Eight identical push-buttons are wanted for a drone's remote: 800,000 a year. Each passes a thumb's push to a switch on the board below and must not fall out of the face.

From the top of the switch's plunger as z 0, on its centre: the plunger is 3.5 mm across, moves 0.25 mm and needs 1.6 N. The remote's roof, with the film on its face, lies from z 5.4 to 6.9, with a hole of 9.4 × 8.2 mm and 1 mm corners. The board's top is at z −5.

The key is dropped into the roof from inside before the board closes it in. Heights may vary a little from one remote to the next, and no combination may hold a switch down. Thumbs should find the key without looking.

The key is trapped, so it needs no fastener: a 9 × 7.8 mm cap passes through the roof with 0.2 mm a side, and a flange 0.9 mm wider all round stays beneath.

The flange's top is at z 5.0, which leaves 0.4 mm under the roof. That gap is there for the sum of the tolerances; without it, a low roof would press the switch all the time.

A central post, tapering from 2.6 mm, stands on the plunger. The cap rises to z 8.3, or 1.4 mm above the roof's film, so it is still well proud after the 0.25 mm stroke. Shallow crossed grooves, 0.15 mm deep, and a 0.4 mm chamfer let the thumb feel it.

ABS suits the moulding and the light load. I hollow the cap from below around the post, which leaves a top of 1.3 mm and walls of about 1.1 mm. The post is still solid, though, and at 2.6 mm its root is twice as thick as the top, so as drawn it leaves a sink mark in the middle of the visible face. Before the mould is made, the post must get a 1.2 mm hole up its centre, from its foot to z 7.0; that leaves a wall of 0.7 mm at the root, about half the top.

CAD program (build123d, mm):

```python
"""Key. It stands on its switch, z = 0."""

import math
from build123d import *

SIDES = (1, -1)
DRAFT = 1
BUTTON_LASH = 0.4  # over each button's flange, so that no sum of tolerances holds its switch down
REMOTE_H = 30
REMOTE_WALL = 1.4
KEY = (9, 7.8, 1.5)
KEY_SWITCH_H = 5
KEY_HATCH, KEY_HATCH_ANGLE = 2.3, 38  # pitch and direction of the crossed grooves on each key
REMOTE_BOARD_Z = 17
REMOTE_BOARD_T = 1.2
REMOTE_BOARD_TOP = REMOTE_BOARD_Z + REMOTE_BOARD_T


def turned(point, angle, about=(0, 0)):
    c, s = math.cos(math.radians(angle)), math.sin(math.radians(angle))
    return (about[0] + c * point[0] - s * point[1], about[1] + s * point[0] + c * point[1], *point[2:])


def oblong(x, y, width, length, radius=0, angle=0):
    return [turned((u * width / 2, v * length / 2, radius), angle, (x, y)) for u, v in ((1, 1), (-1, 1), (-1, -1), (1, -1))]


def outline(points, z=0, inset=0):
    """The face within the corners, at height z; inset moves all sides in, or each by its own amount."""
    count = len(points)
    corners = [Vector(p[0], p[1], z) for p in points]
    insets = list(inset) if isinstance(inset, (list, tuple)) else [inset] * count
    ways = [(corners[(k + 1) % count] - corners[k]).normalized() for k in range(count)]
    hand = math.copysign(1, sum(a.cross(b).Z for a, b in zip(corners, corners[1:] + corners[:1])))
    runs = []
    for k, corner in enumerate(corners):
        a, b = ways[k - 1], ways[k]
        sine = a.cross(b).Z
        tip = corner + (b * insets[k - 1] - a * insets[k]) * (hand / sine)
        radius = points[k][2] if len(points[k]) > 2 else 0
        radius = radius and max(radius - math.copysign(1, sine) * hand * (insets[k - 1] + insets[k]) / 2, 0.4)
        half = math.atan2(abs(sine), a.dot(b)) / 2
        reach = radius * math.tan(half)
        runs.append((tip - a * reach, tip + (b - a).normalized() * radius * (1 / math.cos(half) - 1), tip + b * reach))
    edges = []
    for run, following in zip(runs, runs[1:] + runs[:1]):
        if run[0] != run[2]:
            edges.append(Edge.make_three_point_arc(*run))
        edges.append(Edge.make_line(run[2], following[0]))
    return Face(Wire(edges))


def prism(plan, z0, z1, draft=DRAFT, inset=0):
    """An outline or a flat face drawn from z0 to z1, narrowing by the draft."""
    face = Pos(0, 0, z0) * plan if isinstance(plan, Face) else outline(plan, z0, inset)
    solid = Solid.extrude(face, (0, 0, z1 - z0))
    walls = [f for f in solid.faces() if abs(f.normal_at().Z) < 0.5]
    return solid.draft(walls, Plane((0, 0, z0), z_dir=(0, 0, z1 - z0)), draft) if draft else solid


def post(at, d, z0, z1, draft=DRAFT):
    """A round post or hole, d across at z0, narrowing to z1."""
    plane, height = Plane((at[0], at[1], z0), x_dir=(0, 1, 0), z_dir=(0, 0, z1 - z0)), abs(z1 - z0)
    return Solid.make_cone(d / 2, d / 2 - height * math.tan(math.radians(draft)), height, plane) if draft else Solid.make_cylinder(d / 2, height, plane)


def block(x0, x1, y0, y1, z0, z1):
    return Solid.make_box(abs(x1 - x0), abs(y1 - y0), abs(z1 - z0), Plane((min(x0, x1), min(y0, y1), min(z0, z1))))


def cut(shapes):
    add(shapes, mode=Mode.SUBTRACT)


KEY_FLANGE = REMOTE_H - REMOTE_WALL - BUTTON_LASH - REMOTE_BOARD_TOP - KEY_SWITCH_H

flange, top = KEY_FLANGE, REMOTE_H + KEY[2] - REMOTE_BOARD_TOP - KEY_SWITCH_H
with BuildPart() as key:
    add(prism(oblong(0, 0, *KEY[:2], 1), flange, top))
    chamfer(key.faces().sort_by(Axis.Z)[-1].edges(), 0.4)
    cut([Rot(0, 0, side * KEY_HATCH_ANGLE) * Pos(0, KEY_HATCH * k) * block(-8, 8, -0.2, 0.2, top - 0.15, top + 0.1) for side in SIDES for k in (-1.5, -0.5, 0.5, 1.5)])
    add(prism(oblong(0, 0, KEY[0] + 1.8, KEY[1] + 1.8, 1.5), flange - 1, flange, 0))
    cut(prism(oblong(0, 0, KEY[0] - 2.2, KEY[1] - 2.2, 0.6), flange - 1, top - 1.3))
    add(post((0, 0), 2.6, top - 1.2, 0))

result = key.part
```
